In a small gripper, a link joins the piston to the heel of the swinging finger.

- Pin centres 20 mm apart; both pins are 3 mm hardened rollers, up to 0.002 mm under size. They are fixed in the neighbours and turn in the link.
- At the piston end it lies in a slit 3.3 mm wide, whose floor is 2.75 mm behind the pin's centre.
- At the finger end the slit is 4.3 mm wide.
- It tilts up to 11° inside a round guide of 10 mm bore that widens to 11.5 mm at the front.
- It pushes with at most 161 N; an empty stroke pulls with an estimated 360 N.
- Greased, 5 to 60 °C, two million cycles, 1,500 a year.

A flat bar with two eyes is all that the job needs, so it is laser-cut from 3 mm 304 plate. That thickness leaves 0.3 mm of play in the narrower slit, which keeps the link in the middle of the wider one. Stainless needs no plating that would close up the holes.

The outline is a 5 mm wide slot shape. Its 2.5 mm end radius clears the slit's floor by 0.25 mm, so the link can be pushed up to the floor and the pin's lead-in still finds the eye.

A laser hole is too rough for a bearing. Both eyes are drilled and reamed together in one jig to 3.05 mm, which also holds the 20 mm pitch, and countersunk on one side for the pins to enter. The weakest section is (5 - 3.05) x 3 = 5.9 mm², so the 360 N pull makes about 62 MPa, well below yield.

CAD program (CadQuery, mm):

```python
"""Link."""

import cadquery as cq

EDGE = 0.3  # broken edges and lead-ins
RUN = 0.05  # the eyes are reamed this much over the pins' size, and greased
PIN_D = 3
LINK_L, LINK_W, LINK_T = 20, 5, 3

link = (
    cq.Workplane("XY")
    .pushPoints([(LINK_L / 2, 0)])
    .slot2D(LINK_L + LINK_W, LINK_W)
    .extrude(LINK_T / 2, both=True)
    .faces(">Z")
    .workplane(origin=(0, 0, LINK_T / 2))
    .pushPoints([(0, 0), (LINK_L, 0)])
    .cskHole(PIN_D + RUN, PIN_D + 2 * EDGE, 90)
)

result = link
```
